Two small motors in each robot cleaner drive its sweeping brushes, so we need 200,000 of these motor pinions a year.

Take the motor's mounting face as zero and measure away from the motor, in mm.
- The motor shaft is steel, 2 in diameter, knurled, and ends at 8. It is backed up at the rear for pressing.
- The gear case lid fills the first 1.8.
- The driven gear is PA6, module 0.5, 36 teeth, 20° pressure angle, profile shift −0.3. Its axis is 12 from the shaft's, and its teeth lie from 2.5 to 5.5.
- Nothing else comes near the pinion within 10 of the motor's face.

The motor runs at 4,600 rpm and gives 1.2 mN m, or 6 mN m stalled, which happens whenever a brush catches on a rug. The pinion must go on to a repeatable depth without a gauge.

A centre distance of 12 mm and 36 teeth of module 0.5 leave 12 teeth for the pinion. So few would be undercut, so I shift the profile by +0.3, which also matches the driven gear's −0.3.

Acetal is the partner for a nylon gear, and the teeth are small enough to mould in one piece with the bore. Stalled, a tooth carries 6 mN m / 3 mm = 2 N, which is slight.

The bore is blind: 1.97 mm for a press fit on the knurl, 6 mm deep, with a 1 mm floor. The press stops when the shaft meets that floor, so the depth needs no gauge. The pinion is 7 mm long and then spans 2 to 9 mm from the motor's face. It clears the lid by 0.2 mm and covers the whole width of the driven teeth. Between bore and tooth roots 1.5 mm of material remains.

The model, in CadQuery:

```python
"""Brush pinion. Its closed end is at z = 0, 9 from the motor's face, and z points toward the motor."""

import math
import cadquery as cq

LEAD_IN = 0.3
PIN_SEAT = 1.97


def polar(radius, angle, centre=(0, 0)):
    return centre[0] + radius * math.cos(math.radians(angle)), centre[1] + radius * math.sin(math.radians(angle))


BACKLASH = 0.1
SPUR = 0.5
BRUSH_PINION = 12
BRUSH_SHIFT = 0.3
PINION_L = 7
PINION_FLOOR = 1


def gear_outline(module, teeth, shift=0, backlash=BACKLASH):
    """Involute teeth of 20 degrees; one points along +x."""
    pitch, pressure = module * teeth / 2, math.radians(20)
    base, tip, root = pitch * math.cos(pressure), pitch + module * (1 + shift), pitch - module * (1.25 - shift)
    thickness, start = module * (math.pi / 2 + 2 * shift * math.tan(pressure)) - backlash / 2, max(base, root)

    def flank(r, tooth, side):
        roll = math.acos(min(base / r, 1))
        half = thickness / pitch / 2 + math.tan(pressure) - pressure - math.tan(roll) + roll
        return polar(r, 360 * tooth / teeth + side * math.degrees(half))

    middle = (start + tip) / 2
    plan = cq.Workplane("XY").moveTo(*flank(root, 0, -1))
    for k in range(teeth):
        if k > 0:
            plan = plan.lineTo(*flank(root, k, -1))
        if root < base:
            plan = plan.lineTo(*flank(base, k, -1))
        plan = (
            plan.threePointArc(flank(middle, k, -1), flank(tip, k, -1))
            .lineTo(*flank(tip, k, 1))
            .threePointArc(flank(middle, k, 1), flank(start, k, 1))
        )
        if root < base:
            plan = plan.lineTo(*flank(root, k, 1))
    return plan.close()


def make_brush_pinion():
    return (
        gear_outline(SPUR, BRUSH_PINION, BRUSH_SHIFT)
        .extrude(PINION_L)
        .faces(">Z")
        .workplane(origin=(0, 0, PINION_L))
        .hole(PIN_SEAT, PINION_L - PINION_FLOOR)  # the shaft stops on the floor
        .edges(cq.selectors.NearestToPointSelector((0, 0, PINION_L)))
        .chamfer(LEAD_IN)
    )


result = make_brush_pinion()
```
